This shaft carries a crawler's track sprocket outside the hull and its driving gear inside. Places are in mm from the side plate's inner face, outboard positive.

1. Two 6205 bearings: -76 to -61 and -27 to -12. Only their inner rings are pressed on.
2. Two lip seals for 25 mm run between -9.6 and 4.4, against fuel or water at 2 bar.
3. Gear: 25 mm bore, from -109 to -76, with an 8 × 7 × 25 key, held from its end.
4. Sprocket hub: 1:10 cone, 25 mm at its large end at 10, ending at 54, with a 6 × 6 × 36 key. An end screw draws it on with 22 kN.
5. Peak torque is 160 N m. The belt then pulls 1.8 kN sideways at 36, and the floor can push up there with 2.1 kN.
6. Ten a year.

Belt and floor together make 2.8 kN. Bending is worst at the outer bearing: 2.8 kN × 55.5 mm = 155 N m, or 101 MPa on 25 mm. Torsion adds 52 MPa, which combines to 135 MPa. Bar of 420 stainless, tempered to 800 MPa, carries that easily. The steel is chosen for the seals: it resists the liquid, and its seal land can be induction hardened and ground.

The shaft is turned from both ends. A 31 mm collar between the bearings locates both inner rings. The bearing seats are 25.01 mm for a press fit, while the gear seat is 24.97 mm so that the gear slides on.

Seats and cone are ground in one set-up, so the sprocket runs true. The shaft ends at 52.5, which is 1.5 mm inside the hub, so the M10 end screw always tightens the cone. An M8 thread at the inner end holds the gear.

The seal land is ground to 24.98 mm from -11 to the cone. At 25.01 mm, like the bearing seats, the outer bearing would be pressed over 22 mm of it and could score it, and a scored land leaks. The bearing's bore is at least 24.99 mm, so it passes the smaller land freely, and the seals still fit. The collar's corners at both bearing seats have a 0.6 mm radius; a 6205 allows up to 1 mm. No grinding wheel can cut a sharp corner, which would also invite a crack close to the worst bending.

The part in CadQuery (millimetres):

```python
"""Drive shaft. From bar that is tempered to 800 MPa; the land of the lip seals is hardened and ground."""

import cadquery as cq

KEYS = {5: (5, 3, 2.3), 6: (6, 3.5, 2.8), 8: (7, 4, 3.3)}  # DIN 6885 by width: height, depth in the shaft, depth in the hub
SLIP = 0.03  # comes off a shaft for a keyed fit
HUB_TAPER = 0.1  # seat of 1:10 as in DIN 1448, as wide as the shaft at its large end
HUB_DRAW = 1.5  # the shaft ends this far inside the hub, so that the end screw draws the cone tight
HUB_FROM = 10  # from the side plate's inner face
HUB_LENGTH = 44
HUB_KEY = (6, 36)  # width, length
GEAR_W = 16
GEAR_Z = 13  # from the bevel gearbox's inboard face to the gear's teeth
SHAFT_D = 25
SHAFT_COLLAR = 31
BEARING_W = 15
BEARINGS = (-76, -27)  # places along the shaft
SHAFT_SEAT = SHAFT_D + 0.01
SEAL_LAND = SHAFT_D - 0.02  # the outer bearing passes it freely
COLLAR_R = 0.6  # radius in the collar's corners; a 6205 allows 1
BEVEL = 80  # cube of the bevel gearbox, which stands against the side plate's inner face
GEAR_KEY = (8, 25)  # width, length


def section(*points):
    """Half section of a round piece through (diameter, z)."""
    return cq.Workplane("XZ").polyline([(d / 2, z) for d, z in points]).close()


def shaft_keyway(d, key, z):
    width, length = key
    plane = cq.Plane(origin=(d / 2 - KEYS[width][1], 0, z), xDir=(0, 0, 1), normal=(1, 0, 0))
    return cq.Workplane(plane).slot2D(length, width).extrude(width)


def cone_at(z):
    """Diameter of the hub's seat, z from its large end."""
    return SHAFT_D - z * HUB_TAPER


HUB_BORE = cone_at(HUB_LENGTH / 2)  # where the key is measured
SHAFT_IN, SHAFT_OUT = 0.5 - BEVEL - GEAR_Z - GEAR_W, HUB_FROM + HUB_LENGTH - HUB_DRAW
CONE_FROM = HUB_FROM + (SHAFT_D - SEAL_LAND) / HUB_TAPER
GEAR_KEY_Z, HUB_KEY_Z = (SHAFT_IN + BEARINGS[0]) / 2, (HUB_FROM + SHAFT_OUT) / 2

shaft = (
    section(
        (0, SHAFT_IN),
        (SHAFT_D - SLIP, SHAFT_IN),
        (SHAFT_D - SLIP, BEARINGS[0] - 1),
        (SHAFT_SEAT, BEARINGS[0]),
        (SHAFT_SEAT, BEARINGS[0] + BEARING_W),
        (SHAFT_COLLAR, BEARINGS[0] + BEARING_W),
        (SHAFT_COLLAR, BEARINGS[1]),
        (SHAFT_SEAT, BEARINGS[1]),
        (SHAFT_SEAT, BEARINGS[1] + BEARING_W),
        (SEAL_LAND, BEARINGS[1] + BEARING_W + 1),
        (SEAL_LAND, CONE_FROM),
        (cone_at(SHAFT_OUT - HUB_FROM), SHAFT_OUT),
        (0, SHAFT_OUT),
    )
    .revolve(360, (0, 0, 0), (0, 1, 0))
    .faces("<Z or >Z")
    .edges()
    .chamfer(1)
)

# where the bearing seats meet the collar
reach = SHAFT_COLLAR / 2 - 1
shaft = shaft.edges(
    cq.selectors.BoxSelector(
        (-reach, -reach, BEARINGS[0] + BEARING_W - 0.1),
        (reach, reach, BEARINGS[1] + 0.1),
        boundingbox=True,
    )
).fillet(COLLAR_R)

shaft = shaft.cut(shaft_keyway(SHAFT_D, GEAR_KEY, GEAR_KEY_Z))
shaft = shaft.cut(shaft_keyway(HUB_BORE, HUB_KEY, HUB_KEY_Z))
shaft = shaft.faces(">Z").workplane(origin=(0, 0, 0)).hole(10, 27)
shaft = shaft.faces("<Z").workplane(origin=(0, 0, 0)).hole(8, 22)

result = shaft
```
